Front end of an underwater gripper. Datum: midway between the jaws' pivots, z forward.
- Jaws 16 mm thick turn on 4.9 mm pins at x = ±10, z = 0; pin heads and clips sit 26 mm apart.
- A 13.9 mm stainless rod slides on the axis with 480 N. Its 4.9 mm cross pin moves from z = −5 (shut) to 3 (open), mustn't turn, and needs a stop when open.
- 15 bar outside, dry behind.
- A 40 mm tube ends at z = −40: bore 35, its first 8.5 mm opened to 36, three M3 screws 5.5 mm behind its end at 30°, 150°, 270°.
- A 22 x 6 ball bearing sits flush in the back face at z = −70 and takes the rod's force. The lead screw's circlip, 16.2 mm across, turns just ahead of it. A carrier butts against the back face, keyed by a 3 mm pin at x = −14.3.
- Zinc anode, 16 mm, M4, underneath at z = −28.
- 30 a year.

Rod, bearing and tube must share one axis, so I turn the bore, the bearing seat and the spigot in one chucking from 6061 bar, and mill the fork afterwards.

Two O-rings of 1.5 mm cord stand in grooves in the 14 mm bore, at z = −29 and −34, squeezed by 23 %. They stay still and the smooth stainless rod slides through them, so the rod needs no grooves.

The fork's gap is 16.4 mm for the 16 mm jaws. Two 4.8 mm cheeks remain within the 26 mm that the pins span. Slots 5.1 mm wide in both cheeks guide the cross pin: they keep the rod from turning, and their front ends stop it at z = 3. If the full 480 N meets that stop, it presses with 480 / (2 x 4.8 x 4.9) = 10 MPa.

The head is 42 mm across and shoulders on the tube. It is hard anodised against wear and seawater, and the anode has a flat seat 17 mm wide. That seat is masked and stays bare, as the coat insulates and the zinc must touch metal. The bearing's seat and the hole for the carrier's pin are masked too: 40 µm of coat would take 0.04 mm off their diameters, and the bearing would no longer go in freely.

The model, in FreeCAD:

```python
"""Gripper nose."""

import math
import FreeCAD as App
import Part
from FreeCAD import Vector

PITCH = {2: 0.4, 3: 0.5, 4: 0.7, 5: 0.8, 6: 1, 8: 1.25, 10: 1.5}
CORE = {2: 1.6, 3: 2.5, 4: 3.3, 5: 4.2, 6: 5, 8: 6.8, 10: 8.5}
RUN_OUT = 2  # pitches drilled past a blind thread
TIGHT = 0.03  # a reamed hole is so much smaller than the pin that is pressed into it
SEAL_DEEP = 1.15
SEAL_WIDE = 2
COATED_FIT = 0.14  # play of a spigot in its seat; 40 um of hard anodising on both take up 0.08 of it
LAND_L = 8
ANODE_TAP = 7
GRIP_TAP = 7
JAW_T = 16
JAW_PIVOT = 10
JAW_PIN_D = 5
ROD_SHUT = -5
STROKE = 8
ROD_D = 14
ROD_SEALS = (-29, -34)
NOSE_D, NOSE_END, FORK_FLOOR, FORK_HALF, NOSE_SHOULDER, NOSE_BACK = 42, 8, -17, 13, -40, -70
GRIP_SEAT = 35
GRIP_SCREW = 5.5
GRIP_SEAL = 13
GRIP_MOUTH = 36  # the tube's mouth is wider than its seat, so that the O-ring goes past the screw holes untouched
NOSE_ANODE_Z, NOSE_ANODE_SEAT = -28, (17, 2)
GRIP_BEARING = (10, 22, 6)
BEARING_SHOULDER = 19
CLOCK_X, CLOCK_D, CLOCK_DEEP = -14.3, 3, 6.5  # the pin that keeps the motor carrier from turning


def fore_aft(*spots):
    return [(side * x, y) for x, y in spots for side in (1, -1)]


def polar(radius, angle):
    return radius * math.cos(math.radians(angle)), radius * math.sin(math.radians(angle))


def facing(at, way):
    """The place on a face at this point, z out of the face."""
    return App.Placement(Vector(*at), App.Rotation(Vector(0, 0, 1), Vector(*way)))


def radial(radius, angle, z):
    return facing((*polar(radius, angle), z), (*polar(1, angle), 0))


def bore(place, d, depth):
    return Part.makeCylinder(d / 2, depth, Vector(0, 0, -depth)).transformed(place.toMatrix())


def tapped(place, m, depth):
    """A blind thread with its run-out."""
    return bore(place, m, depth).fuse(bore(place, CORE[m], depth + RUN_OUT * PITCH[m]))


def turned(profile):
    """The section of a round piece, from points (diameter, z)."""
    points = [Vector(d / 2, 0, z) for d, z in profile]
    return Part.Face(Part.makePolygon(points + points[:1]))


def groove(d, z, deep=SEAL_DEEP, wide=SEAL_WIDE, fit=0):
    """The points of an O-ring's groove in a shaft for bore d, with z rising."""
    return [(d - fit, z - wide / 2), (d - 2 * deep, z - wide / 2), (d - 2 * deep, z + wide / 2), (d - fit, z + wide / 2)]


GRIP_SCREWS, JAW_PINS = [30, 150, 270], fore_aft((JAW_PIVOT, 0))
FORK_GAP = JAW_T + 0.4
FORK_FLAT = -11
NOSE_THREADS = [radial((GRIP_MOUTH - COATED_FIT) / 2, a, NOSE_SHOULDER - GRIP_SCREW) for a in GRIP_SCREWS]
JAW_PIN_PLACES = [facing((x, FORK_HALF, 0), (0, 1, 0)) for x, y in JAW_PINS]
CLOCK_PLACE = facing((CLOCK_X, 0, NOSE_BACK), (0, 0, -1))
ROD_FIT = 0.1
ROD_GROOVE_D = ROD_D - ROD_FIT + 2 * SEAL_DEEP  # the rod's O-rings lie still in the nose, and the stainless rod slides in them
NOSE_ANODE_PLACE = radial(NOSE_D / 2 - NOSE_ANODE_SEAT[1], 270, NOSE_ANODE_Z)
GUIDE_W, GUIDE_Z = JAW_PIN_D + 0.1, (ROD_SHUT - 0.6, ROD_SHUT + STROKE)  # the cross pin's slots: they keep the rod from turning, and stop it when the jaws are open
ROD_LEAD_IN = ROD_D + 1.6
CLIP_ROOM = 3
BEARING_FRONT, GRIP_LAND = NOSE_BACK + GRIP_BEARING[2], [(GRIP_MOUTH - COATED_FIT, 0), (GRIP_MOUTH - COATED_FIT, LAND_L), (GRIP_SEAT - COATED_FIT, LAND_L)]
NOSE_OUTLINE = [(GRIP_SEAT - 1, NOSE_BACK), (GRIP_SEAT - COATED_FIT, NOSE_BACK + 1.2), *groove(GRIP_SEAT, NOSE_SHOULDER - GRIP_SEAL, fit=COATED_FIT), *[(d, NOSE_SHOULDER - z) for d, z in GRIP_LAND[::-1]], (NOSE_D - 2, NOSE_SHOULDER),
                (NOSE_D, NOSE_SHOULDER + 1), (NOSE_D, NOSE_END - 2), (NOSE_D - 4, NOSE_END)]
NOSE_PROFILE = [*NOSE_OUTLINE, (ROD_D, NOSE_END), (ROD_D, BEARING_FRONT + CLIP_ROOM), (BEARING_SHOULDER, BEARING_FRONT + CLIP_ROOM), (BEARING_SHOULDER, BEARING_FRONT), (GRIP_BEARING[1], BEARING_FRONT),
                (GRIP_BEARING[1], NOSE_BACK + 0.4), (GRIP_BEARING[1] + 0.8, NOSE_BACK)]


def guide_slot():
    r, y, (low, high) = GUIDE_W / 2, -FORK_HALF, GUIDE_Z
    outline = [
        Part.LineSegment(Vector(r, y, low), Vector(r, y, high)),
        Part.Arc(Vector(r, y, high), Vector(0, y, high + r), Vector(-r, y, high)),
        Part.LineSegment(Vector(-r, y, high), Vector(-r, y, low)),
        Part.Arc(Vector(-r, y, low), Vector(0, y, low - r), Vector(r, y, low)),
    ]
    return Part.Face(Part.Wire([e.toShape() for e in outline])).extrude(Vector(0, 2 * FORK_HALF, 0))


nose = turned(NOSE_PROFILE).revolve(Vector(0, 0, 0), Vector(0, 0, 1), 360)

cuts = [Part.makeCylinder(ROD_GROOVE_D / 2, SEAL_WIDE, Vector(0, 0, z - SEAL_WIDE / 2)) for z in ROD_SEALS]
cuts.append(Part.makeCylinder(NOSE_ANODE_SEAT[0] / 2, NOSE_ANODE_SEAT[1]).transformed(NOSE_ANODE_PLACE.toMatrix()))
cuts.append(tapped(NOSE_ANODE_PLACE, 4, ANODE_TAP))
cuts.append(Part.makeBox(2 * NOSE_D, FORK_GAP, NOSE_D, Vector(-NOSE_D, -FORK_GAP / 2, FORK_FLOOR)))
cuts.append(Part.makeCone(ROD_LEAD_IN / 2 - 1, ROD_LEAD_IN / 2, 1, Vector(0, 0, FORK_FLOOR - 1)))
for y in (FORK_HALF, -FORK_HALF - 20):
    cuts.append(Part.makeBox(2 * NOSE_D, 20, NOSE_D, Vector(-NOSE_D, y, FORK_FLAT)))
cuts += [bore(place, JAW_PIN_D, 2 * FORK_HALF) for place in JAW_PIN_PLACES]
cuts.append(guide_slot())
cuts += [tapped(place, 3, GRIP_TAP) for place in NOSE_THREADS]
cuts.append(bore(CLOCK_PLACE, CLOCK_D - TIGHT, CLOCK_DEEP))

for tool in cuts:
    nose = nose.cut(tool)

result = nose.removeSplitter()
Part.show(result)
```
